A cat toy's robot face has two round eyes. Each needs a pale raised ring that reads clearly against the coloured disc behind it. Datum: centre of the disc's front face.

- The disc's flat front is 27.8 mm across, and the ring must not overhang it.
- The disc has four through holes, 2.2 mm across and 3 mm deep, on a radius of 11.4 mm at 45° to the horizontal.
- A separate pupil, 9.6 mm across, stands at the centre. A band of the disc must show between it and the ring.
- A claw may pull on the eye with 50 N; the ring stays on.
- Indoors, with saliva and scratching; no sharp edges.
- 200,000 a year.

A separate pale piece gives a crisp colour edge without painting. It is injection-moulded in ABS, which bonds well with solvent or glue.

The ring is 27.5 mm across at its back, just inside the disc's 27.8 mm flat, and has a 17.6 mm bore. That leaves a 4 mm band of disc round the pupil. It stands 2 mm proud, with 1.5° of draft and front edges rounded to 0.3 mm, so a claw finds little to hook.

Four pegs of 2.0 mm enter the 2.2 mm holes and place the ring by themselves, with 0.1 mm all round for glue. That play lets the ring sit up to 0.1 mm off centre. A back as wide as the flat would then overhang it by 0.1 mm on one side; at 27.5 mm the ring still stays 0.05 mm inside. The pegs are 2.5 mm long, so they stop short of the disc's back, and their ends are chamfered. The glued face is about 335 mm², so 50 N pulls on it with 0.15 MPa on average. A claw hooks one edge, though, and the tilting raises this to about 0.57 MPa there. The bond is still to be tested after soaking, with the pull at one edge.

The part in FreeCAD (millimetres):

```python
"""Eye ring."""

import math
import FreeCAD as App
import Part
from FreeCAD import Vector

LEAD_IN = 0.3
RING_D = 27.5  # within the disc's 27.8 flat, even with the pegs' play to one side
RING_BORE = 17.6
RELIEF = 2.0
RING_PEG_R = 11.4
RING_PEG_D = 2.0
PEG_L = 2.5


def slope(degrees):
    return math.tan(math.radians(degrees))


def post(place, d, tip, root, draft):
    """Round boss or cored hole along Z, d across at the tip and widening to the root."""
    length = abs(tip - root)
    wide = d / 2 + length * slope(draft)
    base = Vector(place[0], place[1], min(tip, root))
    if draft:
        bottom, top = (wide, d / 2) if tip > root else (d / 2, wide)
        return Part.makeCone(bottom, top, length, base)
    return Part.makeCylinder(d / 2, length, base)


def ring_pegs():
    angles = [math.radians(a) for a in (45, 135, 225, 315)]
    return [(RING_PEG_R * math.cos(a), RING_PEG_R * math.sin(a)) for a in angles]


ring = post((0, 0), RING_D - 0.1, RELIEF, 0, 1.5)
ring = ring.cut(post((0, 0), RING_BORE, 0, RELIEF, 1.5))
ring = ring.makeFillet(0.3, [e for e in ring.Edges if abs(e.CenterOfMass.z - RELIEF) < 1e-4])
ring = ring.fuse([post(p, RING_PEG_D, -PEG_L, 0, 0) for p in ring_pegs()]).removeSplitter()
ring = ring.makeChamfer(LEAD_IN, [e for e in ring.Edges if abs(e.CenterOfMass.z + PEG_L) < 1e-4])

result = ring
Part.show(result)
```
